Five worm drives turn a rover's wheels and arm. In each, the worm's end bearing sits in a through bore, and this part closes the bore's end and takes the worm's thrust.

- Bore: 28 mm, in a flat aluminium face. All positions are from its axis.
- The bearing's outer ring is 28 mm across and its inner ring, which turns, 17.1 mm. A shim ring of 23 x 28 mm lies on the outer ring, level with the face.
- Two M4 tapped holes lie 25 mm either side of the axis.
- Thrust: up to 1.75 kN outward, in the hardest-worked drive.
- Room: a beam stands 23 mm from the axis, square to the line of the holes. Along that line there is 30 mm each way.
- Dusty surroundings; the bearing has its own seals.
- Five a year, all alike.

A flat plate does this job. I cut it by laser from 6061-T6, drill the two 4.5 mm screw holes and tumble the edges.

The central hole is 23 mm, the same as the shim's. The plate therefore presses on the fixed outer ring only and stays about 3 mm clear of the turning one.

Thickness follows from bending between the two screws. Each takes 875 N at 25 mm, while the thrust on each half of the ring acts about 8 mm from the axis, so the middle section sees 14.8 Nm. That section is 44 - 23 = 21 mm wide. At 5 mm thick the stress is 169 MPa, against a yield of about 275. At 4 mm it would be 264, with almost nothing in hand.

The outline is a 59 mm circle with its sides cut to 44 mm, which leaves 1 mm to the beam.

The model, in build123d:

```python
"""Worm cap."""

from collections import namedtuple
from build123d import *

PZ = (0, 0, 1)


def both(half):
    return -half, half


PITCH = {3: 0.5, 4: 0.7, 5: 0.8, 6: 1, 8: 1.25}
CLEAR = {3: 3.4, 4: 4.5, 5: 5.5, 6: 6.6, 8: 9}
FLANGE_SCREW = 25
FLANGE_W = 44
WORM_CAP_T = 5
HOLES = []
Drilling = namedtuple("Drilling", "kind at way d depth through sink")


def seat(origin, z=PZ, x=None):
    return Plane(origin, x_dir=x, z_dir=z).location


def rod(points, way, d, length, mode=Mode.ADD):
    with Locations(*[seat(p, way) for p in points]):
        Cylinder(d / 2, length, align=(Align.CENTER, Align.CENTER, Align.MIN), mode=mode)


def cut(points, way, d, length):
    rod(points, way, d, length, Mode.SUBTRACT)


def cone(points, way, d, length, end=0):
    with Locations(*[seat(p, way) for p in points]):
        Cone(d / 2, end / 2, length, align=(Align.CENTER, Align.CENTER, Align.MIN), mode=Mode.SUBTRACT)


def holes(kind, points, way, d, depth, through=False, sink=0):
    """Machined holes from their mouths along way: "drill", "ream", "tap", or "bore" with a flat floor. Blind ones end in the drill's point."""
    HOLES.extend(Drilling(kind, p, way, d, depth, through, sink) for p in points)
    cut(points, way, d, depth)
    if sink:
        cone(points, way, sink, (sink - d) / 2, d)
    if not through and kind != "bore":
        core, floor = {"tap": (d - PITCH.get(d, 0), depth + 2 * PITCH.get(d, 0)), "ream": (d - 0.2, depth + 1), "drill": (d, depth)}[kind]
        if floor > depth:
            cut(points, way, core, floor)
        cone([Vector(p) + Vector(way) * floor for p in points], way, core, 0.3 * core)


def oval_flange(plane):
    with BuildSketch(plane) as sketch:
        Circle(FLANGE_SCREW + 4.5)
        Rectangle(2 * FLANGE_SCREW + 10, FLANGE_W, mode=Mode.INTERSECT)
    return sketch.sketch


with BuildPart() as p:
    extrude(oval_flange(Plane.XY), WORM_CAP_T)
    cut([(0, 0, 0)], PZ, 23, WORM_CAP_T)
    holes("drill", [(x, 0, 0) for x in both(FLANGE_SCREW)], PZ, CLEAR[4], WORM_CAP_T, True)

result = p.part
```
